Two chips on the underside of a drone's main board need cooling: a 10 × 10 mm processor at (0, 13) that loses 0.7 W, and a 7 × 7 mm radio at (0, −4) that loses 0.9 W. Both are 0.9 mm high. Each gets a thermal pad, 7 × 7 mm and 1.25 mm thick, 3 W/mK, which should be squeezed by a fifth.

Coordinates are in millimetres, x across and y along the board, with depth measured down from its underside. Screws of 1.7 mm go up through the board at (±13.8, −6) and (13.8, 18). The board is 34 mm wide. Other components leave you y −10 to 24. The body's floor lies 5.4 mm down and has slots for air. There is no fan.

Air can reach 40 °C. Mass matters, as on anything that flies. 30,000 a year.

The section is the same from end to end, a hat with fins, so it can be extruded. Sawing it into 28 mm lengths and drilling three holes finishes the shape. That uses about 840 m of section a year. 6063 extrudes well in thin walls and conducts heat well.

The roof lies 1.9 mm below the board. Less 0.9 mm of chip, that leaves 1.0 mm for the pad, which is the squeeze asked for. The radio's pad then drops 0.9 × 0.001 / (3 × 0.000049) = 6 K.

Walls and feet are 0.8 mm thick, to save mass. Six fins, 2.1 mm high, stand 4.4 mm apart, which leaves 3.6 mm between them for slow air. The whole is 4.8 mm deep, so it clears the floor by 0.6 mm. The feet spread to 31.4 mm and take the screws beside the raised part.

The step from metal to air is the weak one. The section turns 62 mm of outline to the air, so 28 mm of it gives 0.0017 m². Even anodised black, it sheds only about 10 W/m²K in slow air. The full 1.6 W would take it 1.6 / (10 × 0.0017) = 94 K above the air, to 134 °C, which is far too hot for the chips. Held to 85 °C, it sheds 10 × 0.0017 × 45 = 0.8 W, half the heat. The other half must go into the board, so the board's designer is asked for vias under both chips to a copper plane 35 µm thick, as wide as the board and at least 60 mm long. Over that length the board's upper face, and the 32 mm of its underside that the spreader leaves free, give 0.034 × (0.060 + 0.032) = 0.0031 m². At 85 °C throughout they would shed 10 × 0.0031 × 45 = 1.4 W. Only 0.8 W is needed, which leaves room for the plane's cooler ends and some heat from other components. With that board, measure both chips at full load, on the ground, in air at 40 °C.

The part in build123d (millimetres):

```python
"""Heat spreader."""

from functools import cache
from build123d import *

CLEAR_D = 2.0
SPREADER_SCREWS = [(-13.8, -6), (13.8, -6), (13.8, 18)]
SPREADER_Y, SPREADER_HALF, SPREADER_SHEET, SPREADER_ROOM, FIN_COUNT, FIN_HEIGHT = (-8, 20), (11.4, 15.7), 0.8, 1.9, 6, 2.1


def flat(points, plane=Plane.XY):
    return Face(Wire.make_polygon([plane.from_local_coords(tuple(p)) for p in points]))


def spreader_outline():
    """A finned hat section; z = 0 is the main board's underside and z points up, so depths are negative."""
    (inner, outer), t, deep = SPREADER_HALF, SPREADER_SHEET, SPREADER_ROOM
    pitch, fins = (2 * inner - t) / (FIN_COUNT - 1), []
    for k in range(FIN_COUNT):
        x = -inner + k * pitch
        fins += [(x, -deep - t), (x, -deep - t - FIN_HEIGHT), (x + t, -deep - t - FIN_HEIGHT), (x + t, -deep - t)]
    return [(-outer, 0), (-outer, -t), (-inner, -t), *fins[1:-1], (inner, -t), (outer, -t), (outer, 0), (inner - t, 0), (inner - t, -deep), (t - inner, -deep), (t - inner, 0)]


@cache
def make_heat_spreader():
    with BuildPart() as spreader:
        extrude(flat(spreader_outline(), Plane.XZ.offset(-SPREADER_Y[0])), SPREADER_Y[1] - SPREADER_Y[0], dir=(0, 1, 0))
        with Locations(SPREADER_SCREWS):
            Hole(CLEAR_D / 2)
    return spreader.part


result = make_heat_spreader()
```
